- Finger that pushes up the trigger of a cordless tying tool each time the tool is lowered, several thousand times a shift.
- It stands square out of a rocker 12 thick, in a reamed 7 mm bore, and must never work loose.
- The trigger is 18 wide. Its middle is 48.5 from the rocker's face, and the pin must support its whole width.
- On the way the pin passes through a slot 11 wide in a plate close to the rocker.
- Once the trigger is home, a spring behind the rocker keeps pressing: at most 80 N at the trigger.
- Rain, cement dust, no grease. The robot carries two of these, and 60 robots a year need 120.

The load is small but far out: 80 x 48.5 = 3.9 N m at the rocker's face. The 7 mm spigot is the weakest section and sees 3,880 / (π x 7³ / 32) = 115 MPa, against about 205 for 304. A 6 mm spigot would see about 183, with little left for fatigue.

The free part is 8 mm thick and 59 long. The trigger reaches to 48.5 + 9 = 57.5, and the chamfer at the nose takes the pin's last 1 mm, so the full thickness stops at 58, 0.5 mm past the trigger's far edge. A free part of 58 would carry it only to 57 and leave the last 0.5 mm of the trigger's width unsupported. The step from 8 to 7 makes a shoulder, and the pin is pressed in until that lands on the rocker. Its reach then needs no measuring.

The spigot is 12 long, the rocker's full thickness, and 0.03 over the bore for a press fit. A small lead-in starts it straight, and a 1 mm chamfer at the nose helps it under the trigger. Turned from stainless bar in a collet, it needs no plating that could wear off.

CAD program (CadQuery, mm):

```python
"""Trigger pin. Pressed into the rocker up to its shoulder; its nose lies under the trigger."""

import cadquery as cq

LEAD_IN = 0.5
ROCKER_T = 12
PRESS_FIT = 0.03
PIN_D = 8
PIN_L = 59
PIN_SEAT = 7

PIN_SPIGOT = (PIN_SEAT + PRESS_FIT) / 2

pin = (
    cq.Workplane("XY")
    .circle(PIN_D / 2)
    .extrude(PIN_L)
    .faces(">Z")
    .chamfer(1)
)
spigot = (
    cq.Workplane("XY")
    .circle(PIN_SPIGOT)
    .extrude(-ROCKER_T)
    .faces("<Z")
    .chamfer(LEAD_IN)
)

result = pin.union(spigot)
```
